Each of a fuel cell stack's 300 cells needs an air-side half plate that feeds its membrane, carries 380 A under 1 MPa and keeps 80 °C coolant behind it; 300,000 are needed yearly, and 300 may weigh 15 kg. On the air face, from the centre of the 420 x 150 mm cell, passages lie at (-186.5, 44) for air, 31 x 48, (-189.5, -8) for coolant, 25 x 40, and (-186.5, -48) for hydrogen, 31 x 24, with twins half a turn round (0, 4), the middle of the 266 x 127.5 active area. Behind lies the hydrogen half, whose coolant tunnels start 169.5 out; in front are the electrode, 0.5 from that joint, its film at 0.6, a seal lip behind it at 167.5 by the air passages, one on this side at 173.5 by the coolant's, and every fifth cell's voltage contact, 3 outside (210, -32).

The quantity and the 15 kg call for stamped foil. In 0.1 mm 316L, which stands wet air and warm coolant, a plate weighs 45 g (56,500 mm² x 0.1 mm x 0.008 g/mm³), so a set is 13.6 kg.

Bare steel does not carry the current well enough. Its oxide film puts some 100 mΩ cm² between lands and electrode, and at 1.12 A/cm² (380 A over 339 cm²) that loses about 0.11 V of a cell's 0.66 V. So the air face gets a conductive carbon coat, about 0.5 µm thick and of 10 mΩ cm² at most under 1 MPa, which cuts the loss to 11 mV; it goes on after pressing and welding, so that neither damages it.

Air runs between 51 lands at 2.5 pitch and coolant inside them. They rise 0.4, so with the foil they just reach the electrode at 0.5. At each end four cross galleries spread both fluids. They rise only 0.3, which leaves air 0.2 under the film. Vanes 0.5 high hold the film up there and link the galleries for the coolant.

At each air passage 19 ribs, also 0.5 high, back the film behind its lip and let air through between them. The 16 tunnels toward each coolant passage stop at 171.5: they overlap the other half's by 2 mm, and the lip at 173.5 still lies on flat foil. A tab 5 long and 10 high reaches 2 mm past the contact's pinch.

CAD program (CadQuery, mm):

```python
"""Cathode plate. It faces the ports, and carries the cell's sensing tab.

After pressing and welding, its air face gets a conductive carbon coat of about half a micron, which is not drawn.
"""

import math
import cadquery as cq

CELL_W = 420
CELL_H = 150
CELL_R = 8
FOIL, LAND_H, FLANK = 0.1, 0.4, 35
MEA_T, FILM_T = 0.4, 0.2  # the clamped electrodes, and the film that frames them
PLATE_GAP = 2 * LAND_H + MEA_T
CELL_PITCH = PLATE_GAP + 2 * FOIL
FIELD_V = 4  # field and passages lie this far above the middle, so that their floor drains into the air outlet
LANDS, LAND_PITCH, LAND_W, LAND_L = 51, 2.5, 1.5, 270  # feed ribs and coolant tunnels have the same pitch and width
ACTIVE_L, ACTIVE_H = 266, LANDS * LAND_PITCH
HEADER_OUT, HEADER_R = 202, 3
HEADERS = {"air": (40, 31, 48), "coolant": (-12, 25, 40), "hydrogen": (-52, 31, 24)}  # v in the field, width and height at +u; half a turn gives those at -u
GALLERIES, GALLERY_U, GALLERY_PITCH, GALLERY_W, GALLERY_H = 4, 146.5, 7, 4.5, 0.3  # coolant spreads inside them, gas over and between them; 83 MPa a bar
VANES, VANE_PITCH, VANE_L, FEED_L = 17, 7.5, 4.5, 5
DAM_V, DAM_BITE = -20, 0.35  # two dams press into the gasket, and send the hydrogen along the field three times
TUNNEL_LAP = 2  # here the coolant changes from the anode plate's tunnels to the cathode plate's
LIP_IN = 167.5
LIP_COOLANT = 173.5
FIELD_L = 329
SENSE_TAB_L, SENSE_TAB_H, SENSE_TAB_V = 5, 10, -32  # beside the air outlet


def row(count, pitch, middle=0):
    return [middle + (k - (count - 1) / 2) * pitch for k in range(count)]


def passages(hand=1):
    """u, v, width and height of the six openings that line up to form the supply and return passages."""
    return [(hand * end * (HEADER_OUT - width / 2), FIELD_V + end * v, width, height) for end in (1, -1) for v, width, height in HEADERS.values()]


def header_holes(hand=1):
    holes = cq.Workplane("XY")
    for u, v, width, height in passages(hand):
        holes.add(cq.Workplane("XY", origin=(u, v, 0)).rect(width, height).extrude(CELL_PITCH).edges("|Z").fillet(HEADER_R))
    return holes


def at_both_ends(features):
    """Features at +u, given from the middle of the field, and their twins half a turn on."""
    return [(end * u, FIELD_V + end * v, *sizes) for end in (1, -1) for u, v, *sizes in features]


def tunnels(gas):
    """u, v and length of the coolant's way in a half plate at +u. It passes behind each lip in the other half, so that both lips lie on flat foil."""
    v, width, height = HEADERS["coolant"]
    change = (LIP_IN + LIP_COOLANT) / 2
    inner, outer = {
        "air": (row(GALLERIES, GALLERY_PITCH, GALLERY_U)[-1], change + TUNNEL_LAP / 2),
        "hydrogen": (change - TUNNEL_LAP / 2, HEADER_OUT - width + HEADER_R),
    }[gas]
    return [((inner + outer) / 2, at, outer - inner) for at in row(int(height / LAND_PITCH), LAND_PITCH, v)]


def plate_forms(gas):
    """What the press raises on a half plate: u, v, length, width and height.

    Gas runs between the forms, coolant inside them. Feed ribs and tunnels carry the membrane's film behind the lip on its other face, and vanes carry it over the galleries.
    """
    fed_v, _, fed_h = HEADERS[gas]
    to_film, dam_l = (PLATE_GAP - FILM_T) / 2, (FIELD_L - ACTIVE_L) / 2 + DAM_BITE
    ribs = [(u, v, VANE_L) for u in row(GALLERIES - 1, GALLERY_PITCH, GALLERY_U) for v in row(VANES, VANE_PITCH)]
    ribs += [(LIP_IN, v, FEED_L) for v in row(int(fed_h / LAND_PITCH), LAND_PITCH, fed_v)] + tunnels(gas)
    if gas == "hydrogen":
        ribs.append(((ACTIVE_L + dam_l) / 2, DAM_V, dam_l))
    galleries = [(u, 0, GALLERY_W, ACTIVE_H, GALLERY_H) for u in row(GALLERIES, GALLERY_PITCH, GALLERY_U)]
    lands = [(0, v, LAND_L, LAND_W, LAND_H) for v in row(LANDS, LAND_PITCH, FIELD_V)]
    return lands + at_both_ends(galleries + [(*rib, LAND_W, to_film) for rib in ribs])


def plate_relief(gas, hand, lift):
    """The raised forms on the coolant face (lift 0: the punch), or on the gas face (lift FOIL: the die)."""
    grow = 2 * lift * math.tan(math.radians(45 - FLANK / 2))
    ridges = cq.Workplane("XY")
    for u, v, length, width, height in plate_forms(gas):
        foot = cq.Workplane("XY", origin=(hand * u, v, lift)).rect(length + grow, width + grow)
        ridges.add(foot.extrude(height, taper=FLANK))
    return ridges


def plate_blank(hand, tab):
    blank = cq.Workplane("XY").rect(CELL_W, CELL_H).extrude(FOIL).edges("|Z").fillet(CELL_R)
    if tab:
        blank = blank.union(
            cq.Workplane("XY", origin=(-hand * CELL_W / 2, SENSE_TAB_V, 0)).rect(2 * SENSE_TAB_L, SENSE_TAB_H).extrude(FOIL)
        )
    return blank


gas = "air"
hand = -1

plate = (
    plate_blank(hand, gas == "air")
    .union(plate_relief(gas, hand, FOIL))
    .cut(plate_relief(gas, hand, 0))
    .cut(header_holes(hand=hand))
)

result = plate
```
